This link hangs the hip of a toy's leg from its frame, with 30 mm between the pivots; eight per toy make 800,000 a year. At the frame it turns on a fixed 3.26 mm stud with two upright lugs, 5.2 mm across and 1.6 mm wide, that stand 3.4 mm off the seat, and it swings between 17 and 70° above level. The leg lies one layer further out, 3.2 mm from middle plane to middle plane, and has a 3 mm thick eye with a 3.4 mm hole and a 5.6 × 2 mm slot, which stays 49 to 111° from the link's line. A held leg loads the link with up to 7 N, and a child joins everything without tools.

Both ends are joined by a twist. The frame end has a 3.4 mm hole with a slot along the link. It passes the stud's upright lugs only when the link points straight up, 20° beyond its swing. The hip end carries a stud of its own, with lugs along the link, and the leg's slot never comes into line with them at work.

The leg pulls 3.2 mm outside the link's plane, so the blade bends: 7 × 3.2 = 22 N mm. At 1.5 mm thick and 7.7 mm wide at its narrowest, that is 22/2.9 = 8 MPa. It widens to 10.8 mm in the middle.

The eyes are 3 mm thick, which leaves 0.4 mm under the lugs. The link is an ABS injection moulding. Two windows behind the stud let the mould's core form the lugs' undersides in a straight pull.

The model, in build123d:

```python
"""Upper rocker."""

import math
from build123d import *

DRAFT = 0.5
BOSS_DRAFT = 1
PLAY = 0.2  # in the legs' pivots, on the diameter and along them
UPPER_ROCKER_L = 30
EYE_T = 3
EYE_D = 8.2
EYE_EDGE = 0.4
HIP_D = 8.6
BLADE_T = 1.5
UPPER_ROCKER_W = 10.8
STUD_D = 3.2
LUG_SPAN = 5.2
LUG_W = 1.6
LUG_T = 1.5
LUG_UNDER = EYE_T + 2 * PLAY
KEY_PLAY = 0.4


def pin(d, z0, z1, lead=0.0):
    """A straight pin or hole from z0 to z1, with a lead-in chamfer at z1."""
    with BuildPart() as body:
        with Locations((0, 0, (z0 + z1) / 2)):
            Cylinder(d / 2, abs(z1 - z0))
        if lead:
            chamfer(body.edges().group_by(Axis.Z)[-1 if z1 > z0 else 0], lead)
    return body.part


def boss(d, z0, z1, draft=BOSS_DRAFT):
    """A boss of diameter d at z0 that narrows toward z1 by the draft."""
    height = abs(z1 - z0)
    return Solid.make_cone(d / 2, d / 2 - height * math.tan(math.radians(draft)), height, Plane((0, 0, z0), z_dir=(0, 0, z1 - z0)))


def eye(d, z0=-EYE_T / 2):
    """The round pad at a link's pivot."""
    with BuildPart() as pad:
        add(pin(d, z0, EYE_T / 2))
        fillet(pad.edges().filter_by(GeomType.CIRCLE).filter_by(lambda e: abs(e.arc_center.Z) > BLADE_T / 2), EYE_EDGE)
    return pad.part


def keyhole():
    with BuildSketch() as hole:
        Circle((STUD_D + PLAY) / 2)
        SlotOverall(LUG_SPAN + KEY_PLAY, LUG_W + KEY_PLAY)
    return hole.sketch


def lug_windows(z0, z):
    """The two openings from z0 up, through which the mould forms the undersides of the lugs of a stud that stands at z."""
    with BuildPart() as windows:
        with BuildSketch(Plane.XY.offset(z0)):
            SlotOverall(LUG_SPAN + KEY_PLAY, LUG_W + KEY_PLAY)
            Rectangle(STUD_D - 0.5, STUD_D, mode=Mode.SUBTRACT)
        extrude(amount=z + LUG_UNDER - z0, taper=DRAFT)
    return windows.part


def stud(z):
    """A bayonet stud on a face at z: an eye turns under its two lugs, which lie along x."""
    with BuildPart() as body:
        add(boss(STUD_D + 0.06, z, z + LUG_UNDER + LUG_T + 0.3))
        chamfer(body.edges().group_by(Axis.Z)[-1], 0.25)
        with BuildSketch(Plane.XY.offset(z + LUG_UNDER)):
            SlotOverall(LUG_SPAN, LUG_W)
        extrude(amount=LUG_T, taper=BOSS_DRAFT)
    return body.part


root_w, hip_w = EYE_D - 0.5, HIP_D - 0.5
with BuildPart() as rocker:
    with BuildSketch():
        with BuildLine():
            for side in (-1, 1):
                ThreePointArc((0, side * root_w / 2), (UPPER_ROCKER_L / 2, side * UPPER_ROCKER_W / 2), (UPPER_ROCKER_L, side * hip_w / 2))
            Line((0, -root_w / 2), (0, root_w / 2))
            Line((UPPER_ROCKER_L, -hip_w / 2), (UPPER_ROCKER_L, hip_w / 2))
        make_face()
    extrude(amount=BLADE_T / 2, both=True)
    add(eye(EYE_D))
    with Locations((UPPER_ROCKER_L, 0)):
        add(eye(HIP_D))
        add(stud(EYE_T / 2))
        add(lug_windows(-EYE_T / 2, EYE_T / 2), mode=Mode.SUBTRACT)
    extrude(keyhole(), EYE_T, both=True, mode=Mode.SUBTRACT)

result = rocker.part
```
